A 25 mm aluminium hoop protects the top of our crawler, and its front foot must be tied to the hull wall. Zero is the forward of two 9 mm holes in that wall; the second is 22 mm aft. x runs aft, z up.

The hoop's axis starts at (−60, −34) and rises aft at 61°. The hoop's outer side is flush with the wall's outer face. A deck tube crosses with its underside at z 26. A rubber track runs 7 mm outboard of the wall, round an arc of 112 mm radius centred at (73, −126), which can move 12 mm forward.

If the robot rolls over, allow 700 N on this foot. Fresh water, muddy. 120 a year.

The hoop's side and the hull wall lie in one plane, so a flat plate can lie against both without a joggle. I cut it by laser from 6 mm aluminium 6061-T6. That leaves 1 mm to the track's edge, and the plate can be welded to the aluminium hoop.

The front edge follows the hoop's axis at 61°, which puts a long weld on the tube instead of a short one at its end. The top edge stops at z 26, just under the deck tube.

The underside starts 36 mm below the holes and then slopes up aft. It passes about 6 mm outside the track's arc in the normal position and just clears it with the arc fully forward.

Two 9 mm holes take M8 bolts. With the robot on its back, the 700 N pushes straight down at the hoop's axis, 52 mm ahead of the middle of the bolts. The forward bolt then takes 700/2 + 700 x 52/22 = 2,000 N, and the bearing stress is 2,000/(8 x 6) = 42 MPa. 6061-T6 yields at about 240 MPa, so the thickness is there for welding and stiffness.

CAD program (OpenSCAD, mm):

```openscad
// Front leg. Welded along the hoop's foot, and bolted to the hull.
//
// The sketch's x and y are the brief's x and z, but the origin lies 437 aft of the forward hole and 238 below it.

$fn = 96;

DECK_Z = 296;
RIM_D = 32;
RIM_Z = DECK_Z - RIM_D / 2;
HOOP_FOOT = [-497, 204];
HOOP_SLOPE = 61;
LEG_T = 6;
FRONT_LEG_SCREWS_AT = [[-437, 238], [-415, 238]];
M8_CLEAR = 9;
HOOP_RUN = cos(HOOP_SLOPE) / sin(HOOP_SLOPE);
eps = 0.01;

function hoop_x(z) = HOOP_FOOT[0] + (z - HOOP_FOOT[1]) * HOOP_RUN;

function xy(p) = [p[0], p[1]];
function unit(v) = v / norm(v);

// The arc of radius r that rounds the corner at here, counterclockwise.
function corner_arc(before, here, after, r) =
    let (
        a = unit(before - here),
        b = unit(after - here),
        half = acos(a * b) / 2,
        centre = here + unit(a + b) * r / sin(half),
        first = here + a * r / tan(half) - centre,
        start = atan2(first[1], first[0]),
        sweep = 180 - 2 * half,
        steps = ceil($fn * sweep / 360)
    )
    [for (i = [0:steps]) centre + r * [cos(start + sweep * i / steps), sin(start + sweep * i / steps)]];

// A convex polygon through counterclockwise corners [x, y], rounded where a corner is [x, y, radius].
module outline(corners) {
    n = len(corners);
    polygon([
        for (k = [0:n - 1])
            let (c = corners[k])
            each len(c) == 2
                ? [c]
                : corner_arc(xy(corners[(k + n - 1) % n]), xy(c), xy(corners[(k + 1) % n]), c[2])
    ]);
}

// Round holes of one diameter through the plate.
module holes(d, spots) {
    for (spot = spots)
        translate([spot[0], spot[1], -eps])
            cylinder(d = d, h = LEG_T + 2 * eps);
}

top = RIM_Z - RIM_D / 2;

difference() {
    linear_extrude(height = LEG_T)
        outline([
            [hoop_x(HOOP_FOOT[1] - 2), HOOP_FOOT[1] - 2, 2],
            [-446, HOOP_FOOT[1] - 2, 10],
            [-402, 226, 6],
            [-402, top],
            [hoop_x(top), top, 2]
        ]);
    holes(M8_CLEAR, FRONT_LEG_SCREWS_AT);
}
```
